On its belly a toy robot shows four lit keys round a button. They only look like controls; nothing moves.
- The shell has a round hole of 11.0 mm and, round it, four quarter-ring windows from 7.1 to 17.7 mm radius, parted by 2.6 mm bars. All of them open inward at 1°.
- The shell's front lies about 35 mm ahead of its rear edge. Keys and button should stand a few millimetres proud.
- Four bosses for 2.2 mm thread-forming screws end 23.4 mm ahead of that edge, 19.8 mm to either side of the button's axis and 8.5 mm above and below it.
- One lamp behind lights everything red.
- Fitted by hand from behind, 60,000 a year, as cheaply as possible.

Five separate lenses would mean five pieces to place and fix. Here a 2 mm web behind the shell's bars joins the four keys and the button into one moulding of red clear polystyrene, which goes in with a single movement.

The keys share one dome of 70 mm radius that peaks 37.8 mm ahead, so they stand proud of the shell. Each key and the button is hollow and open to the back, which keeps the walls thin and lets the lamp's light in. Their sides taper at 1° like the windows.

Twelve shallow dimples on each key, 0.3 mm deep, break up the light. Four ears, one on each key's outer side, lie on the bosses and take the screws through 2.35 mm holes. Inner corners in the hollows, on the web's front, at the ears' roots and in the groove on the button's face are rounded to 0.6 mm, because polystyrene cracks from sharp ones. The ears matter most, since they carry the screws. A web that ended between the keys would leave sharp corners at its four ends, and the ears would meet the keys' sides in more of them. So the web reaches 1.3 mm past the keys, and the rounding runs all the way round each key's foot. Only at the bottom is the web cut flat, 0.2 mm below the keys, because the shell's wall slopes in toward it there.

CAD program (CadQuery, mm):

```python
"""Belly lens. The seam, y = 0, is the shell's rear edge, and the front lies toward -y; the button's axis is at x = 0, z = 95.7."""

import math
import cadquery as cq

SIDES = (-1, 1)
DRAFT = 1
LENS_WALL = 1.2
LENS_EAR = (10.2, 7)
LENS_EAR_T = 2
LENS_EAR_END = 2.6
LENS_CORNER_R = LENS_WALL / 2
BELLY_Z, BELLY_R, KEY_INNER_R, KEY_GAP, BUTTON_R = 95.7, 17.6, 7.2, 2.8, 5.4
BELLY_DOME = (70, 37.8, 99)  # radius, depth and height of its crown
KEY_DIMPLES = ((9.6, 3), (12.4, 4), (15.2, 5))  # radius, count
PEG_HOLE = 2.35
BELLY_SEAT, BELLY_EARS = 23.4, (19.8, 8.5)  # the pegs' distances from the button's axis


def tan(degrees):
    return math.tan(math.radians(degrees))


def polar(radius, degrees):
    return radius * math.cos(math.radians(degrees)), radius * math.sin(math.radians(degrees))


def across(depth):
    """The plane parallel to the seam, so deep into the front shell, centred on the button's axis."""
    return cq.Workplane("XZ", origin=(0, -depth, BELLY_Z))


def pad(body, cutter, radius):
    """What the cutter leaves of a body, with the edge between them rounded."""
    return cutter.intersect(body).faces("%SPHERE").edges().fillet(radius)


def key(inset=0):
    """The outline of one of the belly's four keys."""
    middle = KEY_GAP / 2 + inset + BELLY_R / 2
    return (
        cq.Sketch()
        .circle(BELLY_R - inset)
        .circle(KEY_INNER_R + inset, mode="s")
        .push([(middle, middle)])
        .rect(BELLY_R, BELLY_R, mode="i")
        .reset()
        .vertices()
        .fillet(max(1.2 - inset, LENS_CORNER_R + 0.1))
        .reset()
    )


def keys(start, inset=0, end=42):
    taper = (end - start) * tan(DRAFT)
    tube = (
        across(start)
        .placeSketch(key(inset), key(inset + taper).moved(cq.Location((0, 0, end - start))))
        .loft(ruled=True)
    )
    return [tube.rotate((0, 0, BELLY_Z), (0, 1, BELLY_Z), 90 * k) for k in range(4)]


def lens_ears(seat, pegs):
    """Flat ears that lie on the shell's bosses"""
    x, z = pegs
    plane = across(seat - LENS_EAR_T)
    holes = plane.rarray(2 * x, 2 * z, 2, 2).circle(PEG_HOLE / 2).extrude(LENS_EAR_T)
    return (
        across(seat - LENS_EAR_T)
        .rarray(2 * (x + LENS_EAR_END - LENS_EAR[0] / 2), 2 * z, 2, 2)
        .rect(*LENS_EAR)
        .extrude(LENS_EAR_T)
        .edges("|Y")
        .fillet(1.2)
        .cut(holes)
    )


def belly_face(inset=0):
    radius, depth, z = BELLY_DOME
    return cq.Workplane(origin=(0, radius - depth, z)).sphere(radius - inset)


radius, depth, crown_z = BELLY_DOME
start = BELLY_SEAT - LENS_EAR_T

# The button, from (radius, depth) corners
button = [
    (0, start),
    (BUTTON_R + 0.15, start),
    (BUTTON_R - 0.1, depth),
    (BUTTON_R - 0.6, depth + 0.5),
    (3.9, depth + 0.5),
    (3.5, depth),
    (2, depth + 0.4),
    (0, depth + 0.5),
]
lens = (
    cq.Workplane("YZ", origin=(0, 0, BELLY_Z))
    .polyline([(-h, r) for r, h in button])
    .close()
    .revolve(360, (0, 0), (1, 0))
)

# A web joins the keys behind the shell. It reaches past them, so that the rounding runs all round each key's foot
rim = BELLY_R + 1.5
lens = lens.union(across(start).circle(rim).extrude(LENS_EAR_T))
lens = lens.union(lens_ears(BELLY_SEAT, BELLY_EARS))
for tube in keys(start, -0.2):
    lens = lens.union(pad(belly_face(), tube, 0.7))

# The ears' sides are blended into the web's rim
flanks = [s * BELLY_EARS[1] + t * LENS_EAR[1] / 2 for s in SIDES for t in SIDES]
roots = [
    (s * math.sqrt(rim**2 - z**2), LENS_EAR_T / 2 - BELLY_SEAT, BELLY_Z + z)
    for z in flanks
    for s in SIDES
]
lens = lens.newObject(
    [lens.edges(cq.selectors.NearestToPointSelector(root)).val() for root in roots]
).fillet(LENS_CORNER_R)

# The feet of the keys and the button
web_centre = cq.Vector(0, -BELLY_SEAT, BELLY_Z)
lens = (
    lens.edges()
    .filter(
        lambda e: abs(e.Center().y + BELLY_SEAT) < 0.01
        and (e.positionAt(0.5) - web_centre).Length < BELLY_R + 1
    )
    .fillet(LENS_CORNER_R)
)

# The groove on the button's face
lens = lens.edges("%CIRCLE").filter(lambda e: abs(e.radius() - 3.5) < 0.01).fillet(LENS_CORNER_R)

# A flat below the keys keeps the web off the shell's sloping wall
lens = lens.intersect(
    cq.Workplane(origin=(0, 0, BELLY_Z - BELLY_R - 0.2)).box(100, 100, 100, centered=(True, True, False))
)

# The hollows behind the keys and the button
for tube in keys(start - 1, LENS_WALL - 0.3):
    lens = lens.cut(pad(belly_face(LENS_WALL + 0.3), tube, LENS_CORNER_R))
lens = lens.cut(
    across(start - 1)
    .circle(BUTTON_R - LENS_WALL + 0.15)
    .extrude(depth - LENS_WALL - (start - 1), taper=DRAFT)
    .faces("<Y")
    .edges()
    .fillet(LENS_CORNER_R)
)

# Dimples on the keys
dimple_r, dimple_depth = 1.2, 0.3
dimples = []
for ring, count in KEY_DIMPLES:
    margin = math.degrees(math.asin((KEY_GAP / 2 + 2.2) / ring))
    for angle in (90 * k + margin + (90 - 2 * margin) * n / (count - 1) for k in range(4) for n in range(count)):
        x, z = polar(ring, angle)
        z += BELLY_Z - crown_z
        way = cq.Vector(x, -math.sqrt(radius**2 - x * x - z * z), z).normalized()
        dimples.append(cq.Vector(0, radius - depth, crown_z) + way * (radius + dimple_r - dimple_depth))
lens = lens.cut(cq.Workplane().pushPoints(dimples).sphere(dimple_r))

result = lens
```
